A truck crane is locked against turning by a screw made from 12 mm plated rod. The rod's outer end is bent to form a crank, and the user turns it four turns to free the crane. This part covers the crank's end for the hand.

- It fits the 12 mm rod, which has 69 mm of straight length between its bend and its end.
- It must not turn or pull off in use, and must cover the rod's cut end.
- The hand must not slide off the end while cranking.
- It lives outdoors, in rain, sun and road salt, and is handled with gloves.
- 1,500 are needed a year.

The grip is a closed sleeve moulded in EPDM rubber, which stands sun and salt and stretches enough to hold itself on. Its bore is 11 mm, 1 mm under the rod, and it is pushed on over grip cement.

The bore is 66 mm deep, so the mouth stops 3 mm short of the bend. A 4 mm floor covers the cut end, which makes the grip 70 mm long.

Outside it tapers from 20 mm at the closed end to 15 mm at the mouth. The thick end keeps the hand from sliding off, and the thin mouth still has 2 mm of rubber. The closed end's edge is rounded to 3 mm for the palm.

The model, in FreeCAD:

```python
"""Lock grip."""

import FreeCAD as App
import Part
from FreeCAD import Vector

LOCK_D = 12
GRIP_END = 4
GRIP_TIGHT = 1
KNOB_L, KNOB_NECK, KNOB_D = 70, 15, 20
bar = LOCK_D
neck = KNOB_NECK
d = KNOB_D
length = KNOB_L

grip = Part.makeCone(d / 2, neck / 2, length, Vector(0, 0, -GRIP_END))
bottom = min(grip.Faces, key=lambda f: f.CenterOfMass.z)
grip = grip.makeFillet(3, bottom.Edges)
bore = Part.makeCylinder((bar - GRIP_TIGHT) / 2, length)

result = grip.cut(bore)
Part.show(result)
```
